The brush motor of a washing robot lies in the open behind a beam and needs shielding from spray, sun and knocks from above and behind. The beam is 20 mm wide and 40 mm high, with a slot for M5 nuts along the middle of its top; the motor, 57 mm across and 162 mm long, lies parallel to it with its axis at mid-height and 52 mm behind the beam's middle, and slides up to 1 mm toward the beam or 4 mm away. All this is measured square to the beam, which at work leans 30° forward and so lifts the motor behind it. At its drive end stands a bracket plate, 59 mm high, and 13 mm from the motor's face comes the machine's end plate; the cable leaves at the other end, the motor must shed its heat, and 300 covers are needed a year.

The motor needs a roof and a rear wall but no full enclosure. I fold one strip of 1.5 mm 5052 with three bends; powder coat protects it outdoors.

- It lies on the beam's top, where two M5 screws, 155 mm apart, hold it in the slot. Everything else hangs from this flange, so the motor can slide beneath.
- From the beam it slopes up to 30 mm above the motor's axis, 1.5 mm clear of the motor.
- The rear wall stands 86 mm behind the beam's middle. With the motor fully back, at 52 + 4 + 28.5 = 84.5 mm, 1.5 mm is left. The wall reaches 54 mm below the axis. With 30 mm it would hide the whole motor square to the beam, but not level from behind: as the beam leans 30°, the wall's edge would be only 30 cos 30° − 34 sin 30° = 9 mm lower than the axis, and the lowest 19.5 mm of the motor would show. With 54 mm, even when the motor is fully forward, the edge is 54 cos 30° − 35 sin 30° = 29.3 mm lower than the axis, and the motor's underside 28.5 mm.
- It is 174 mm long: 9 mm more than the motor at the cable end and 3 mm at the drive end, clear of the end plate.

Underside and ends stay open, so water drains, air passes and the cable needs no hole.

The model, in FreeCAD:

```python
"""Motor cover. X runs along the beam toward the motor's drive end, Y backward from the brush roller's axis, Z up, all square to the beam.
The beam's middle lies at Y = 98, Z = 0, and the motor's axis at Z = 0 too."""

import FreeCAD as App
import Part
from FreeCAD import Vector
from math import atan2, cos, degrees, radians, sin, tan

CLEAR = {3: 3.4, 4: 4.5, 5: 5.5, 6: 6.6, 8: 9}  # clearance holes by screw size
BAR_W = 20
BAR_H = 40
BEAM_U = 98
BEAM_FRONT, BEAM_BACK = BEAM_U - BAR_W / 2, BEAM_U + BAR_W / 2
COVER_T, COVER_FROM, COVER_TO, COVER_V, COVER_U, COVER_SCREWS = 1.5, 422, 596, 30, 184, (432, 587)
COVER_DROP = 54  # of the rear wall below the motor's axis; it hides the motor from behind while the beam leans 30 degrees


def polar(length, angle, start=(0, 0)):
    return start[0] + length * cos(radians(angle)), start[1] + length * sin(radians(angle))


def outline(points, x):
    """A face across X at x, inside the points (y, z), or (y, z, radius) for a rounded corner."""
    corners = []
    for before, point, after in zip([points[-1], *points], points, [*points[1:], points[0]]):
        here = Vector(x, *point[:2])
        if len(point) == 2:
            corners.append([here])
            continue
        back = (Vector(x, *before[:2]) - here).normalize()
        on_to = (Vector(x, *after[:2]) - here).normalize()
        half, r = back.getAngle(on_to) / 2, point[2]
        corners.append([here + back * (r / tan(half)), here + (back + on_to).normalize() * (r / sin(half) - r), here + on_to * (r / tan(half))])
    edges = []
    for corner, following in zip(corners, [*corners[1:], corners[0]]):
        if len(corner) == 3:
            edges.append(Part.Arc(*corner).toShape())
        edges.append(Part.LineSegment(corner[-1], following[0]).toShape())
    return Part.Face(Part.Wire(edges))


def folded(path, thickness, radius, x):
    """The section of a bent sheet. The path is one of its faces; the metal lies to the left of it."""
    heads = [degrees(atan2(b[1] - a[1], b[0] - a[0])) for a, b in zip(path, path[1:])]
    near, far = [path[0]], [polar(thickness, heads[0] + 90, path[0])]
    for point, before, after in zip(path[1:], heads, heads[1:]):
        turn = (after - before + 180) % 360 - 180
        near.append((*point, radius + thickness * (turn > 0)))
        far.append((*polar(thickness / cos(radians(turn / 2)), before + turn / 2 + 90, point), radius + thickness * (turn < 0)))
    return outline([*near, path[-1], polar(thickness, heads[-1] + 90, path[-1]), *far[::-1]], x)


h = BAR_H / 2
path = [(BEAM_FRONT + 1, h), (BEAM_BACK + 1, h), (BEAM_BACK + 11, COVER_V), (COVER_U, COVER_V), (COVER_U, -COVER_DROP)]
cover = folded(path, COVER_T, COVER_T, COVER_FROM).extrude(Vector(COVER_TO - COVER_FROM, 0, 0))
cover = cover.cut([Part.makeCylinder(CLEAR[5] / 2, COVER_T, Vector(x, BEAM_U, h)) for x in COVER_SCREWS])

result = cover
Part.show(result)
```
